A sealed battery lies inside a steel box at the back of a tracked machine that has no suspension. This part carries it.

1. Battery: 181 wide, 167 front to back, 77 high, 6.2 kg. It stands on a 3 mm rubber pad and touches the box's front wall.
2. The part bridges from that vertical wall to the box's sloping floor, and is welded to both. At the level of the part's underside, the floor's inner face is 182.6 mm behind the wall.
3. Keep the battery from sliding sideways. A separate strap holds it down and forward.
4. Jolts: three times the battery's weight, 180 N downward.
5. Leave the sides open enough for a hand to lift the battery.
6. Condensation must not collect under it.

Two go in each machine, so 600 a year.

The battery needs a shelf with low sides, so I fold a channel from 2 mm S235. It is 186.5 wide outside and 182.5 inside, which gives the 181 battery 1.5 of play. The lips are 24 high: they hold the battery's foot and leave most of its side free to grip.

The length is 182.6, so both ends meet the box and can be welded without a bracket. The lips also make a beam of the sheet. With 180 N spread over the span, bending is 180 x 183 / 8 = 4,100 N mm, or about 6 MPa.

The inside bend radius is 2, under the 3 mm pad, so the battery's edges do not ride on the bends. An 8 mm hole lies in the 15.6 mm of floor left behind the battery and lets water out.

The model, in FreeCAD:

```python
"""Battery tray."""

import FreeCAD as App
import Part
from FreeCAD import Vector
from math import atan2, cos, degrees, radians, tan

TUB_L = 700
BOX_T = 2
BOX_REAR = 918
BOX_KNEE = 320
BOX_TOE = 160
DRAIN_W = 8
BELLY_SLOPE = degrees(atan2(BOX_KNEE - BOX_TOE, BOX_REAR - TUB_L))
BATTERY_W = 181
BATTERY_L = 167
TRAY_TOP = 300
TRAY_W = BATTERY_W + 2 * BOX_T + 1.5
TRAY_LIP = 24
TRAY_L = round((TRAY_TOP - BOX_T - BOX_TOE - BOX_T / cos(radians(BELLY_SLOPE))) / tan(radians(BELLY_SLOPE)) - BOX_T - 0.05, 1)


def rounded_block(width, z, r):
    """Block along the tray, its two long bottom edges rounded."""
    block = Part.makeBox(width, TRAY_L, TRAY_LIP, Vector(-width / 2, 0, z))
    edges = [e for e in block.Edges
             if abs(e.CenterOfMass.z - z) < 1e-4 and abs(e.CenterOfMass.y - TRAY_L / 2) < 1e-4]
    return block.makeFillet(r, edges)


tray = rounded_block(TRAY_W, 0, 2 * BOX_T).cut(rounded_block(TRAY_W - 2 * BOX_T, BOX_T, BOX_T))
drain = Part.makeCylinder(DRAIN_W / 2, 3 * BOX_T, Vector(0, (BATTERY_L + TRAY_L) / 2, -BOX_T))
tray = tray.cut(drain)

result = tray
Part.show(result)
```
